Please design the closure for the top of a machine's column. The column is an upright mild steel tube, 127 × 177.8 mm outside, with an 8 mm wall and outer corners of 12.7 mm radius. Its end is sawn square; take that end face and the tube's axis as datum. The closure keeps grinding dust, weld spatter and dropped screws out of the tube for good. Nothing is mounted on it and it carries no working load. It must not stand out past the tube's sides. The column belongs to a welded frame that is painted as one piece and used indoors. The tube already has an 8 mm vent near its foot. We need 25 a year.

With no load and no need to open it again, a flat plate welded on is enough. I choose S235, which welds to the tube and takes the same paint. The laser cuts the whole outline and no second operation follows.

The plate is 123 × 173.8 mm, so it stops 2 mm short of the tube's outside on every side. That leaves a ledge on the end face for the weld bead, and the plate still covers 6 mm of the 8 mm wall. The corners have a radius of 10.7 mm, 2 mm less than the tube's, which keeps the ledge even round the bends. The plate is 6 mm thick; its upright edge gives the fillet its second face. It has no hole, because the tube breathes through the vent at its foot.

CAD program (build123d, mm):

```python
"""Column cap."""

from build123d import *

COLUMN_W = 127
COLUMN_D = 177.8
COLUMN_R = 12.7
CAP_T = 6


def both(size, middle=0):
    return middle - size / 2, middle + size / 2


def flat(plane, corners, thick, radius=0):
    """A plate on the plane, with its corners rounded."""
    with BuildSketch(plane) as outline:
        Polygon(*corners, align=None)
        if radius:
            fillet(outline.vertices(), radius)
    extrude(outline.sketch, thick, dir=plane.z_dir)


def oblong(x, y):
    return [(x[0], y[0]), (x[1], y[0]), (x[1], y[1]), (x[0], y[1])]


with BuildPart() as cap:
    flat(Plane.XY, oblong(both(COLUMN_W - 4), both(COLUMN_D - 4)), CAP_T, COLUMN_R - 2)

result = cap.part
```
